Users empty the chiller's bath through a hose, without tipping the machine. This part is the outlet in the tank's floor, and should leave little liquid behind.

Take the upper face of the floor as datum, at the centre of a 12.2 mm hole. Going down from there:

- 1.2 mm of stainless sheet
- 20 mm of foam with a 14 mm hole
- a 2 mm steel shelf with a 28 mm hole

A hose of 10 mm bore is pushed on from below, overlaps by 16 mm and is held by a clip that must be pinched under the shelf. Inside the tank, the nearest wall is 17 mm from the hole's centre.

The joint with the floor must stay tight for good under 240 mm of water or water-glycol, at −20 to 20 °C. The flow bore should be at least 7 mm. 1,500 are needed each year.

What matters is a tight joint in a thin floor and a hose end that can be reached below the shelf. The boss is turned from 304 bar, so it can be TIG-welded to the stainless tank and then passivated with it. A weld needs no seal that could age.

A flange of 26 mm lies on the floor inside and stays 4 mm clear of the wall. It is only 1.2 mm thick, because its height decides what remains in the tank: 150 × 150 × 1.2 mm is 27 mL. The mouth is countersunk from 10 mm to the bore of 7.5 mm.

The 12 mm shank runs 30 mm down through floor, foam and shelf. The hose tail follows, 18 mm long, 10 mm thick and with a ridge of 11 mm. With 16 mm of overlap, the hose ends 32 mm below the floor's face. That is 8.8 mm under the shelf, where pliers reach the clip.

CAD program (OpenSCAD, mm):

```openscad
// Drain boss.

$fn = 96;

T = 1.2;  // thickness of the flange, the same as the tank's sheet
HOSE_BORE = 10;
BARB_L = 18;
BARB_BORE = 7.5;
DRAIN_L = 48;
DRAIN_FLANGE = 26;
DRAIN_MOUTH = 10;
BOSS_D = 12;

// The profile of a tail for a hose of 10 bore, from its root to its tip.
function barb(root, way) =
    let (r = HOSE_BORE / 2, tip = root + way * BARB_L)
    [
        [r, root],
        [r, tip - way * 6],
        [r + 0.5, tip - way * 5],
        [r + 0.5, tip - way * 4],
        [r - 0.3, tip],
        [BARB_BORE / 2, tip]
    ];

r = DRAIN_FLANGE / 2;
mouth_r = DRAIN_MOUTH / 2;
bore_r = BARB_BORE / 2;

module boss() {
    rotate_extrude()
        polygon(concat(
            [
                [bore_r, T + bore_r - mouth_r],
                [mouth_r, T],
                [r - 0.5, T],
                [r, T - 0.5],
                [r, 0],
                [BOSS_D / 2, 0],
                [BOSS_D / 2, BARB_L - DRAIN_L]
            ],
            barb(BARB_L - DRAIN_L, -1)
        ));
}

boss();
```
